- Keeps fingers off the outer half of a fast rubber wheel in a ball launcher used by children.
- Datum: wheel axis; wheel's middle plane z = 0, motor toward +z, ball tube toward +y.
- Wheel: 50 mm across, 12 wide, up to 10,000 rpm. Its fixing has a 14 mm washer, and a 5.6 mm screw head that reaches z = −12.4.
- Mount: motor bracket, flat face at z = 14, with 2.5 mm holes for small tapping screws on 29.5 mm radius at 187°, 270° and 353° from +x.
- Cover only the side away from the ball tube, y below 0.
- The wheel should stay visible, so that wear can be seen.
- Dealers take the guard off to change wheels.
- Four in each product: 8,000 a year.

The wheel's rim runs at 26 m/s, and people should be able to see its wear. Clear polycarbonate does both jobs: it takes knocks without splintering and needs no window.

The guard is half a cup, 66 mm across and 28 mm deep, with 2 mm walls. It stops 0.6 mm short of the wheel's axis, so it stays clear of everything on the ball tube's side. Its wall stands more than 5 mm from the tyre.

The screw head reaches 0.4 mm past the cup's inner face, so the end wall is cut away round the axis at 22 mm diameter. That clears the washer too.

Three posts of 5.6 mm stand inside the wall, on the bracket's hole circle. They leave about 1.7 mm to the tyre, the closest point. Screws come through the bracket into 1.9 mm pilots, so no heads show on the guard. Each post is also cored from the outer end, which keeps thick plastic from sinking.

The model, in build123d:

```python
"""Wheel guard."""

import math
from build123d import *

DRAFT = 0.6
SHOW_DRAFT = 1
SMALL_HARD_PILOT = 1.9
BRACKET_Z0 = 14
GUARD_R = 33
GUARD_Z0 = -14
GUARD_POSTS = [(29.5, a) for a in (187, 270, 353)]


def polar(radius, angle, centre=(0, 0)):
    return (centre[0] + radius * math.cos(math.radians(angle)), centre[1] + radius * math.sin(math.radians(angle)))


def bends(corners, closed):
    """Each corner with its radius and the ways in and out."""
    points = [Vector(x, y) for x, y, _ in corners]
    for k, point in enumerate(points):
        before, after = (point - points[k - 1]).normalized(), (points[(k + 1) % len(points)] - point).normalized()
        if not closed and k in (0, len(points) - 1):
            before = after = after if k == 0 else before
        yield point, corners[k][2], before, after


def shifted(corners, left, closed=True):
    """The same line, moved to its left."""
    moved = []
    for point, radius, u, v in bends(corners, closed):
        point += Vector(-u.Y - v.Y, u.X + v.X) * (left / (1 + u.dot(v)))
        moved.append((point.X, point.Y, radius and max(radius - math.copysign(1, u.cross(v).Z) * left, 0)))
    return moved


def outline(corners, inset=0):
    """A polygon with rounded corners, drawn in by inset."""
    if sum(a[0] * b[1] - b[0] * a[1] for a, b in zip(corners, corners[1:] + corners[:1])) < 0:
        corners = corners[::-1]
    arcs = []
    for point, radius, u, v in bends(shifted(corners, inset), True):
        half = math.radians(u.get_angle(v)) / 2
        reach = radius * math.tan(half)
        arcs.append((point - u * reach, point + (v - u).normalized() * radius * (1 / math.cos(half) - 1) if radius else None, point + v * reach))
    with BuildSketch() as sketch:
        with BuildLine():
            for (start, middle, end), following in zip(arcs, arcs[1:] + arcs[:1]):
                if middle:
                    ThreePointArc(start, middle, end)
                if (following[0] - end).length > 1e-6:
                    Line(end, following[0])
        make_face()
    return sketch.sketch


def rect(x0, x1, y0, y1, radius=0, inset=0):
    return outline([(x0, y0, radius), (x1, y0, radius), (x1, y1, radius), (x0, y1, radius)], inset)


def discs(d, points=((0, 0),), bore=0):
    with BuildSketch() as sketch:
        with Locations(*points):
            Circle(d / 2)
            if bore:
                Circle(bore / 2, mode=Mode.SUBTRACT)
    return sketch.sketch


def prisms(sketch, z0, z1, draft=DRAFT, edge=0):
    """The sketch carried from z0 to z1, narrowing by the draft, its far edge rounded."""
    solids, way = [], math.copysign(1, z1 - z0)
    for face in sketch.faces():
        solid = Solid.extrude(face, (0, 0, z1 - z0))
        if draft:
            solid = solid.draft([f for f in solid.faces() if abs(f.normal_at().Z) < 0.01], Plane((0, 0, 0), z_dir=(0, 0, way)), draft)
        if edge:
            solid = solid.fillet(edge, solid.faces().sort_by(Axis.Z)[-1 if way > 0 else 0].outer_wire().edges())
        solids.append(solid.moved(Pos(0, 0, z0)))
    return solids


def pad(sketch, z0, z1, draft=DRAFT, edge=0):
    add(prisms(sketch, z0, z1, draft, edge))


def pocket(sketch, z0, z1, draft=DRAFT, edge=0):
    add(prisms(sketch, z0, z1, draft, edge), mode=Mode.SUBTRACT)


def pierce(sketch, z0, z1):
    pocket(sketch, z0, z1, 0)


GUARD_SCREWS = [polar(*p) for p in GUARD_POSTS]

with BuildPart() as guard:
    pad(discs(2 * GUARD_R), BRACKET_Z0, GUARD_Z0, SHOW_DRAFT, edge=1.5)
    pocket(discs(2 * GUARD_R - 4), BRACKET_Z0, GUARD_Z0 + 2, SHOW_DRAFT)
    pocket(rect(-40, 40, -0.6, 40), GUARD_Z0, BRACKET_Z0)
    pierce(discs(22), GUARD_Z0, GUARD_Z0 + 2)
    pad(discs(5.6, GUARD_SCREWS), GUARD_Z0 + 1.6, BRACKET_Z0)
    pocket(discs(SMALL_HARD_PILOT, GUARD_SCREWS), BRACKET_Z0, BRACKET_Z0 - 9)
    pocket(discs(2.8, GUARD_SCREWS), GUARD_Z0, BRACKET_Z0 - 12)

result = guard.part
```
